This part closes the left side of a rover's equipment deck. x runs out from the deck's middle, y back from the nose plate's inner face, z up from the floor's underside. Points are (y, z), in mm.
- Outer face: x 181 as far as y 333.2, then inward at 18° to the tail plate's inner face at y 451.4. Lid's underside: z 126.7.
- Nothing below the line from (0, 47) to (93.2, 0).
- M3 screws of a solar wing pass at (6, 123), (116.2, 123), (321.2, 123), (6, 56), (102.2, 9).
- Its leads pass in grommets for 6 mm holes at (17.7, 90), (127.7, 29).
- M3 screws into inner frame bars: (206.2, 9), (316.2, 9); on the slant, 41 and 83 from its start, at z 9 and 120.7.
- The tail plate's M3 screws come from behind at x 130.5, z 22, 50, 78, 106, with no access inside.
- A hand on the lid: 150 N.
- Sand outside. Four a year.

One folded sheet can cover the straight side, the slant and the tail corner without a seam for sand to enter. I laser-cut it from 2.28 mm 5052, which folds without cracking at an inside radius of one thickness, and anodise it.

There are two bends, 18° where the slant starts and 72° at the tail. The second makes a flange that ends at x 124, 6.5 mm beyond the screw line. Nobody can hold a nut behind it, so the flange has four 4.2 mm holes for pressed-in clinch nuts.

The eleven screw holes are 3.6 mm for M3, because folding shifts them by some tenths against the bars. The two lead holes are 6 mm. The front lower corner is cut off along the sloping line. The hand's 150 N goes down through an edge more than 300 mm long, with frame bars behind it, so the sheet needs no ribs.

The part in FreeCAD (millimetres):

```python
"""Left side plate. The brief's y = 0 lies at y = -236.22 here, and its z = 0 at z = 246; x is the same."""

import math
import FreeCAD as App
import Part
from FreeCAD import Vector

SKIN, PLATE, BAR = 2.28, 3.04, 12  # thin sheet, thick sheet, square bar
CLEAR = {2.5: 2.7, 3: 3.6, 4: 4.5, 5: 5.5}  # screw clearance holes; M3 is of the coarse series, for folded and printed pieces
CLINCH_HOLE = 4.2
NOSE_Y, CHIN_Y, WAIST_Y, TAIL_Y = -238.5, -143, 97, 217.5
DECK_BOTTOM, NOSE_BOTTOM, DECK_TOP = 246, 293, 375
DECK_HALF, QUARTER_ANGLE = 181, 18
NOSE_IN, TAIL_IN, FLOOR_TOP, LID_Z = NOSE_Y + SKIN, TAIL_Y - SKIN, DECK_BOTTOM + PLATE, DECK_TOP - SKIN
POST_Y = NOSE_IN + BAR / 2
TOP_RAIL_Z = LID_Z - BAR / 2
LOW_RAIL_Z = FLOOR_TOP + BAR / 2
QUARTER_MIDDLE = 62
QUARTER_ACROSS = (-21, 21)
SIDE_FLANGE_X, SIDE_FLANGE_SCREW_X, SIDE_FLANGE_SCREW_Z = 124, 130.5, (268, 296, 324, 352)
SIDE_HIDDEN_Y = (-30, 80)
WING_SCREW_Z = 369
WING_TOP_Y = (-120, 85)
WING_POST_Z = 302
WING_LOW_Y = -134
CELL_PITCH = 55
CELL_FIRST_Y = -208.5
CELL_ROWS = {336: range(6), 275: range(2, 6)}
CELL_PAD = 10
WING_LEAD_D = 6


def polar(r, degrees):
    return r * math.cos(math.radians(degrees)), r * math.sin(math.radians(degrees))


def folded(path, t, z, height):
    """A folded sheet, upright from z: path is its outer face in plan, the metal and the bends lie to its left, inside radii are one thickness."""
    near = [Vector(x, y, z) for x, y in path]
    ways = [(b - a).normalize() for a, b in zip(near, near[1:])]
    far = []
    for k, p in enumerate(near):
        a, b = ways[max(k - 1, 0)], ways[min(k, len(ways) - 1)]
        far.append(p + Vector(-a.y - b.y, a.x + b.x, 0) * (t / (1 + a.dot(b))))
    sheet = Part.Face(Part.makePolygon(near + far[::-1] + near[:1])).extrude(Vector(0, 0, height))
    for corners, radius in ((near[1:-1], 2 * t), (far[1:-1], t)):
        middles = [c + Vector(0, 0, height / 2) for c in corners]
        bends = [e for e in sheet.Edges if any(e.CenterOfMass.distanceToPoint(m) < 1e-4 for m in middles)]
        sheet = sheet.makeFillet(radius, bends)
    return sheet


def holes(points, inward, d):
    """Cutters for holes through the skin, from points on its outer face."""
    return [Part.makeCylinder(d / 2, 3 * SKIN, p - inward * SKIN, inward) for p in points]


def on_quarter(along, inward):
    """A point in plan on the left rear quarter: from the middle of its rail, and in from its outer face."""
    dy, dx = polar(1, QUARTER_ANGLE)
    return DECK_HALF - (QUARTER_MIDDLE + along) * dx - inward * dy, WAIST_Y + (QUARTER_MIDDLE + along) * dy - inward * dx


def deck_plan(inset, front, rear):
    """The left half of the deck's plan, inset from the side plates' outer faces."""
    x, y = on_quarter(0, inset)
    slope = math.tan(math.radians(QUARTER_ANGLE))
    return [(DECK_HALF - inset, front), (DECK_HALF - inset, y - (DECK_HALF - inset - x) / slope), (x - (rear - y) * slope, rear)]


SIDE_FLANGE_SCREWS = [(SIDE_FLANGE_SCREW_X, z) for z in SIDE_FLANGE_SCREW_Z]
WING_SCREWS = [(y, WING_SCREW_Z) for y in (POST_Y, *WING_TOP_Y)] + [(POST_Y, WING_POST_Z), (WING_LOW_Y, LOW_RAIL_Z)]
SIDE_HIDDEN_SCREWS = [(y, LOW_RAIL_Z) for y in SIDE_HIDDEN_Y]
WING_LEADS = [(CELL_FIRST_Y + row[0] * CELL_PITCH - CELL_PAD, z) for z, row in CELL_ROWS.items()]
SIDE_VIEW = [(NOSE_IN, NOSE_BOTTOM), (CHIN_Y, DECK_BOTTOM)]  # the chin's lower edge

side = folded([*deck_plan(0, NOSE_IN, TAIL_IN), (SIDE_FLANGE_X, TAIL_IN)], SKIN, DECK_BOTTOM, LID_Z - DECK_BOTTOM)

chin = [Vector(DECK_HALF - 2 * SKIN, y, z) for y, z in [*SIDE_VIEW, (NOSE_IN, DECK_BOTTOM)]]
side = side.cut(Part.Face(Part.makePolygon(chin + chin[:1])).extrude(Vector(3 * SKIN, 0, 0)))

cutters = holes([Vector(DECK_HALF, y, z) for y, z in WING_SCREWS + SIDE_HIDDEN_SCREWS], Vector(-1, 0, 0), CLEAR[3])
cutters += holes([Vector(DECK_HALF, y, z) for y, z in WING_LEADS], Vector(-1, 0, 0), WING_LEAD_D)
cutters += holes([Vector(x, TAIL_IN, z) for x, z in SIDE_FLANGE_SCREWS], Vector(0, -1, 0), CLINCH_HOLE)
quarter = [Vector(*on_quarter(s, 0), z) for s in QUARTER_ACROSS for z in (LOW_RAIL_Z, TOP_RAIL_Z)]
cutters += holes(quarter, Vector(*polar(-1, QUARTER_ANGLE), 0), CLEAR[3])

result = side.cut(cutters)
Part.show(result)
```
